- Needed: 3,000 a year, for the planetary stage of a robot joint motor. It is the fixed internal gear and also spaces two ball bearings.
- Datum: its rear end face, z = 0.
- Bearings: outer rings 32 mm outside, 29.8 mm inside, one at each end, 8.0 mm apart. Only these rings may be touched, not the shields within them.
- Housing: 32 mm H7 bore, in which the part slides.
- Planets: three, module 0.4, 28 teeth, 20° pressure angle, teeth thinned by 0.02 mm. Their axes lie on a 16.8 mm circle and their teeth span z = 0.3 to 7.2. Play per mesh: 0.04 mm.
- Stop against turning: two 2 mm pins, opposite each other on a 32.6 mm circle, from z = 1.5 to 7.5, which stand 0.7 mm out of the housing's bore.
- Load: 9.2 N m at peak, either way. Greased.

The planets' pitch circles reach 8.4 + 5.6 = 14 mm from the axis, so the ring has 70 teeth of module 0.4. At peak each planet pushes with 9,170 / (3 × 14) = 218 N on very small teeth. That calls for 42CrMo4, turned from tube, broached, hardened and then ground on the outside and the end rims.

Broaching needs a clear way through, so the teeth run out at both ends. They stop 0.3 mm short of the end faces. Only the rims beyond 30 mm diameter touch the bearings, the shields stay free, and grinding the rims sets the 8.0 mm spacing. The remaining 7.4 mm covers the planets' full width.

The outside is 31.99 mm, which leaves 1.5 mm of steel behind the tooth roots. The two pin grooves, 2.05 mm across, each lie behind a tooth and not behind a gap, so about 0.9 mm remains between groove and tooth roots. The grooves also cross the end rims, where only 15.275 − 15 = 0.28 mm remains. These thin places are just 0.3 mm high, and the pins end short of them. Each pin takes 281 N.

CAD program (FreeCAD, mm):

```python
"""Ring gear. Its rims are the spacer between the outer rings of the output bearings."""

import FreeCAD as App
import Part
from FreeCAD import Vector
from math import acos, cos, degrees, dist, pi, radians, sin, tan

EDGE = 0.2
LIP_BORE = 30
OUTPUT_BEARING = (25, 32, 4, 27.2, 29.8)  # 6705ZZ
SEAT_D, BEARING_W = OUTPUT_BEARING[1:3]
BEARING_FRONT = -0.5
SLIDING = 0.01
MODULE = 0.4
RING_TEETH = 70
PRESSURE_ANGLE, BACKLASH = 20, 0.02  # each wheel's teeth are so much thinner: 16 minutes of arc at the motor's output
GEAR_REAR = -12.5
RING_W, RING_RELIEF = BEARING_FRONT - BEARING_W - GEAR_REAR, 0.3
KEY_D = 2
KEY_CIRCLE = 32.6
KEY_GROOVE = KEY_D + 0.05


def polar(r, angle):
    return Vector(r * cos(radians(angle)), r * sin(radians(angle)), 0)


def chamfered(corners):
    """(radius, z) points from corners (diameter, z) or (diameter, z, chamfer)."""
    plain, points = [(c[0] / 2, c[1]) for c in corners], []
    for k, corner in enumerate(corners):
        here = plain[k]
        if len(corner) == 2:
            points.append(here)
            continue
        for other in (plain[k - 1], plain[(k + 1) % len(plain)]):
            share = corner[2] / dist(here, other)
            points.append(tuple(a + (b - a) * share for a, b in zip(here, other)))
    return points


def half_section(*corners):
    points = [Vector(r, 0, z) for r, z in chamfered(corners)]
    return Part.Face(Part.makePolygon(points + points[:1]))


def flank(module, teeth, thinner, root, tip):
    """One side of the tooth on +x, as (radius, angle) from root to tip."""
    pitch = module * teeth / 2
    base = pitch * cos(radians(PRESSURE_ANGLE))
    involute = lambda r: tan(acos(base / r)) - acos(base / r)
    half = lambda r: degrees((pi * module / 2 - thinner) / (2 * pitch) + involute(pitch) - involute(r))
    radii = [root + (tip - root) * k / 4 for k in range(5)]
    return [(r, half(r)) for r in radii]


def toothed(side, teeth, turn=0):
    """The outline of a wheel whose teeth have that side."""
    (root, foot), (tip, crest) = side[0], side[-1]
    edges = []
    for k in range(teeth):
        mid = turn + 360 * k / teeth
        flanks = []
        for way in (-1, 1):
            curve = Part.BSplineCurve()
            curve.interpolate([polar(r, mid + way * a) for r, a in side])
            flanks.append(curve.toShape())
        crest_arc = Part.Arc(polar(tip, mid - crest), polar(tip, mid), polar(tip, mid + crest))
        root_arc = Part.Arc(polar(root, mid + foot), polar(root, mid + 180 / teeth), polar(root, mid + 360 / teeth - foot))
        edges += [flanks[0], crest_arc.toShape(), flanks[1], root_arc.toShape()]
    return Part.Face(Part.Wire(edges))


RING_TIP_D = MODULE * (RING_TEETH - 2)
RING_GAP = flank(MODULE, RING_TEETH, -BACKLASH, RING_TIP_D / 2, MODULE * (RING_TEETH + 2.5) / 2)

RING_D, RING_PILOT = SEAT_D - SLIDING, RING_TIP_D - 0.2
RING_SECTION = [(RING_PILOT, RING_RELIEF), (LIP_BORE, RING_RELIEF), (LIP_BORE, 0), (RING_D, 0, EDGE), (RING_D, RING_W, EDGE), (LIP_BORE, RING_W), (LIP_BORE, RING_W - RING_RELIEF), (RING_PILOT, RING_W - RING_RELIEF)]

ring = half_section(*RING_SECTION).revolve(Vector(0, 0, 0), Vector(0, 0, 1), 360)
ring = ring.cut(toothed(RING_GAP, RING_TEETH, 180 / RING_TEETH).extrude(Vector(0, 0, RING_W)))
groove = Part.makeCylinder(KEY_GROOVE / 2, RING_W, Vector(KEY_CIRCLE / 2, 0, 0))
for angle in (0, 180):
    ring = ring.cut(groove.rotated(Vector(0, 0, 0), Vector(0, 0, 1), angle))

result = ring.removeSplitter()
Part.show(result)
```
